Where a motor's coils leave the stator, an inner and an outer layer cross, and wires of different phases would touch. Something has to keep the layers apart at both ends of the stator.

1. Between the layers there is a ring-shaped gap round the shaft's axis, from 66.13 to 66.42 mm radius at its tightest. Nearer than 5 mm to the stator it is narrower still.
2. Measured from the stator's end face, slot insulation stands out 3 mm. The coils turn from one layer to the other from 20 mm on, and close the gap there.
3. The part goes in after the coils are laid, so it must open to be threaded in.
4. 127 V between phases; enamelled wire of 0.8 mm; varnished afterwards; cut-off at 140 °C.
5. Two per motor, 10,000 a year.

The gap is only 0.29 wide at its tightest, so a plain strip of film is all that fits: 0.25 mm polyester, cut on a steel-rule die and rolled into a ring of 66.15 inside radius. That leaves about 0.02 at each side in the tightest places, where the film has to give way to uneven wires.

It is 14.5 wide. Set 5 mm from the stator, it clears the slot insulation by 2 and ends at 19.5, just before the coils turn. A wider strip would be pinched there; a narrower one would leave crossings bare.

The ring is open at one seam, so it can be threaded between the layers. Its ends stop about 0.6 apart, and the seam should lie where neighbouring coils belong to one phase. That helps only in the half away from the stator: nearer to it, coils further apart cross, and different phases still face each other through the seam. The 0.8 wires cross it aslant and are too thick to enter it, so they rest on the film at both sides and stay 0.25 apart. Varnish then fixes the band. Polyester is the cheap choice, but it is rated for about 130 °C, and the cut-off allows 140. The motor's heat run must show how hot the film gets. It cannot show how long the film lasts: if it passes 130 °C, its life must be proved by heat ageing, or a class F laminate of the same 0.25 must take its place.

The part in CadQuery (millimetres):

```python
"""Phase band. It lies between the inner and the outer layer of the coil ends, where coils of different phases cross.

z runs along the shaft's axis, away from the stator; z = 0 is the band's edge toward the stator, 5 from the stator's end face.
"""

import math
import cadquery as cq

SLOTS = 36
TOOTH_W = 4
SLOT_TOP = 56.8
FLOOR_AT = 70
LINER_T = 0.25
VARNISH = 0.02
STRIP_T = 0.35
LAYER_SHIFT = 1
BAND_W = 14.5
COIL_CORNER = 35
SLOT_PITCH = 360 / SLOTS
FLOOR_R = FLOOR_AT * math.sin(math.radians(SLOT_PITCH / 2)) - TOOTH_W / 2
COIL_INSET = LINER_T + 2 * VARNISH
COIL_IN, COIL_OUT = SLOT_TOP + STRIP_T + VARNISH, FLOOR_AT + (FLOOR_R - COIL_INSET) * math.cos(math.radians(COIL_CORNER))
COIL_MID = (COIL_IN + COIL_OUT) / 2
LAYER_AT = COIL_MID + LAYER_SHIFT


def half_section(points):
    """A closed outline of (radius, z) points, to be revolved about z."""
    return cq.Workplane("XZ").polyline(points).close()


BAND_ARC = 359.5

band = half_section(
    [(LAYER_AT, 0), (LAYER_AT + LINER_T, 0), (LAYER_AT + LINER_T, BAND_W), (LAYER_AT, BAND_W)]
).revolve(BAND_ARC, (0, 0, 0), (0, 1, 0))

result = band
```
